- Catches a motor shaft when power fails: a pin rises into this part's path.
- Heights are from the deck under the brake.
- Shaft: 24.9 mm across, up to 3,030 rpm.
- Two friction washers, 33 mm outside, grip it with 600 N. The lower one's top face is at 2.6. The grip must slip at 2.1 N m.
- The pin's collar is 10 mm across, centred 48 mm from the axis. It spans 0 to 2 when held down and 2.6 to 4.6 when lifted. The pin's stem above it is 4.4 mm across, and must pass the turning arms when held down.
- The shaft may run on 150° at most before it is caught.
- Estimated blow at full speed: up to 1.5 kN.
- Room: 92 mm across, roof at 7.
- 4,500 pieces a year.

A flat star with three arms catches the shaft within 120°; two arms would allow 180°. It is 2 mm thick, to match the lifted collar and clear the lowered one by 0.6 mm. The arms reach radius 45, overlapping the collar by 2 mm and clearing the stem by 0.8 mm.

The blow sets material and shape. Each arm tapers from 9.5 mm at its root through 7.6 to 1.8 mm at the tip and runs into the 35 mm hub with a 14 mm radius, which spreads the bending. I estimate 1,100 MPa at a full-speed stop, so the steel is 42CrMo4 hardened to yield at 1,450. That margin needs testing.

The profile is laser cut from sheet. The 25 mm bore is then machined, and the faces are ground after hardening so that the washers grip evenly. The bore is round and unkeyed, which lets the star slip.

CAD program (CadQuery, mm):

```python
"""Large brake star. z = 0 is its underside, 2.6 mm above the deck; the pin stands on +Y."""

import cadquery as cq

REAR_BORE = 25  # of the motor shaft's rear bearing
BRAKE_AT = 48  # brake pin
STAR_HUB, STAR_ARM, STAR_ROOT = 35, (9.5, 7.6, 1.8), 14  # the star's hub, an arm's width at root, middle and tip, and its blend into the hub
STAR_R, STAR_BORE = BRAKE_AT - 3, REAR_BORE
STAR_T = 2
STAR_ARMS = 3
BRAKE_ANGLE = 90

(root, middle, tip), foot = (w / 2 for w in STAR_ARM), STAR_HUB / 2 - 1
arm = (
    cq.Sketch()
    .arc((foot, -root), ((foot + STAR_R) / 2, -middle), (STAR_R, -tip))
    .segment((STAR_R, -tip), (STAR_R, tip))
    .arc((STAR_R, tip), ((foot + STAR_R) / 2, middle), (foot, root))
    .segment((foot, root), (foot, -root))
    .assemble()
    .vertices(">X")
    .fillet(0.5)
    .reset()
)
sketch = (
    cq.Sketch()
    .circle(STAR_HUB / 2)
    .parray(0, 0, 360, STAR_ARMS)
    .face(arm)
    .reset()
    .clean()
    .vertices()
    .filter(lambda v: abs(v.Center().Length - STAR_HUB / 2) < 0.01)
    .fillet(STAR_ROOT)
    .reset()
    .circle(STAR_BORE / 2, mode="s")
)

result = (
    cq.Workplane("XY")
    .placeSketch(sketch)
    .extrude(STAR_T)
    .rotate((0, 0, 0), (0, 0, 1), BRAKE_ANGLE + 180 / STAR_ARMS)
)
```
